I need the ring that joins the top of a small robot's hull and carries its lid. Measure from the middle of the hull and from the ring's top face. The side walls' inner faces are at ±99 across, the end walls' at ±166 along. M4 screws come in 4 below the top: through each side wall at 0 and ±161 along, through each end wall at ±80 across. The lid and its corner arms come down on M5 screws at ±89, ±138 and ±153 along, ±93 across.

Drives are lowered through the middle, and gear under the lid hangs there, so leave an opening of at least 169 x 308. Drive housings lie 9 below the top face. A jammed lifting arm puts up to 62 N m of pitching moment into the lid. Dusty air, indoors. 150 a year.

The walls fix the outside at 332 x 198. I cut the ring in one piece from 8 mm 6061-T6 aluminium plate by laser, so there are no corner joints to weld or square up, then drill and tap it in a jig.

Eight millimetres stays 1 clear of the drive housings, gives the M5 lid screws 8 mm of thread, and leaves 2 mm of metal above and below the M4 threads in the edges. The long sides are 14 wide because a blind M4 thread 10 deep needs a drilling of about 12. The ends are 10 wide, and their M4 holes go right through. That leaves an opening of 312 x 170.

If the screws at 89 and 138 alone took the 62 N m, each would carry 62 / (2 × 0.049) = 630 N. The side would bend with 17 N m at the inner hole: 180 MPa, under this alloy's yield of 240.

The model, in CadQuery:

```python
"""Deck frame. The hull's middle lies at x = -5, and the ring's top face at z = 4."""

import cadquery as cq

SHEET = 3
PITCH = {3: 0.5, 4: 0.7, 5: 0.8, 8: 1.25}
TAP_DRILL = {3: 2.5, 4: 3.3, 5: 4.2, 8: 6.8}
HULL_FRONT, HULL_REAR, HULL_Y = -174, 164, 99
HULL_MID = (HULL_FRONT + HULL_REAR) / 2
FRAME_T = 8
FRAME_SIDE = 14
FRAME_END = 10
FRAME_LENGTH = HULL_REAR - HULL_FRONT - 2 * SHEET
BAR = 10
END_X = [HULL_FRONT + SHEET + BAR / 2, HULL_REAR - SHEET - BAR / 2]
FRAME_SIDE_X = [END_X[0], HULL_MID, END_X[1]]
WALL_SCREW_Y = 80
SIDE_THREAD = 10
EDGE_Y = HULL_Y - 6
ARM_SCREW_X = (138, 153)  # from the hull's middle
DECK_SCREWS = [(HULL_MID + e * 89, s * EDGE_Y) for e in (-1, 1) for s in (-1, 1)]
ARM_SCREWS = [(HULL_MID + e * x, s * EDGE_Y) for e in (-1, 1) for s in (-1, 1) for x in ARM_SCREW_X]


def bore(plane, points, d, depth):
    return cq.Workplane(plane).pushPoints(points).circle(d / 2).extrude(depth)


def tapped(plane, points, size, depth):
    """A blind thread, drilled three pitches deeper."""
    drill = bore(plane, points, TAP_DRILL[size], depth + 3 * PITCH[size])
    return bore(plane, points, size, depth).union(drill)


def deck_ring(hole):
    middle = cq.Workplane("XY", origin=(HULL_MID, 0, 0))
    opening = (
        middle.box(FRAME_LENGTH - 2 * FRAME_END, 2 * (HULL_Y - FRAME_SIDE), FRAME_T)
        .edges("|Z")
        .fillet(4)
    )
    return (
        middle.box(FRAME_LENGTH, 2 * HULL_Y, FRAME_T)
        .edges("|Z")
        .fillet(1)
        .cut(opening)
        .faces(">Z")
        .workplane(origin=(0, 0, 0))
        .pushPoints(DECK_SCREWS + ARM_SCREWS)
        .hole(hole)
    )


frame = deck_ring(5)
for s in (-1, 1):
    side = cq.Plane(origin=(0, s * HULL_Y, 0), xDir=(1, 0, 0), normal=(0, -s, 0))
    frame = frame.cut(tapped(side, [(x, 0) for x in FRAME_SIDE_X], 4, SIDE_THREAD))
for x in END_X:
    end = cq.Plane(origin=(x - FRAME_END / 2, 0, 0), xDir=(0, 1, 0), normal=(1, 0, 0))
    frame = frame.cut(bore(end, [(-WALL_SCREW_Y, 0), (WALL_SCREW_Y, 0)], 4, FRAME_END))

result = frame
```
